A reel turns on a spindle in two small ball bearings. A lock nut at the rear takes out the bearings' play, and this part passes the nut's grip to the rear bearing.

Measured backward from that bearing's rear face:
- The bearing is a 6901, 12 x 24 x 6 mm. Its inner ring's face ends at about 15.8 mm diameter. The outer ring stands still and must not be touched.
- The spindle's 12 mm seat ends just inside the bearing. A groove 7.6 mm across follows, up to 3.5 mm.
- From there an M10 thread runs to the spindle's end at 18 mm.
- The lock nut is 11.4 mm high and must sit wholly on full thread.

The nut is only nipped up, so the load is light. Ten are needed a year.

Without a collar the nut would reach the bearing only by hanging over the groove, with part of its thread unused. A plain ring moves it back.

The length may lie between 3.5 mm, where the thread starts, and 18 - 11.4 = 6.6 mm, where the nut would come flush with the spindle's end. At 5 mm the nut sits on full thread, and 1.6 mm of spindle shows behind it.

The outside is 15.5 mm, so it presses on the inner ring only. The bore is 10.2 mm and slips over the M10 thread. It does not need to centre anything.

It is turned and parted off from S235 bar, with 0.3 mm chamfers inside and out, and zinc-plated.

The model, in CadQuery:

```python
"""Spindle collar."""

import cadquery as cq

bore = 10.2
d = 15.5
length = 5
edge = 0.3

result = (
    cq.Workplane("XY")
    .circle(d / 2)
    .circle(bore / 2)
    .extrude(length)
    .edges("%CIRCLE")
    .chamfer(edge)
)
```
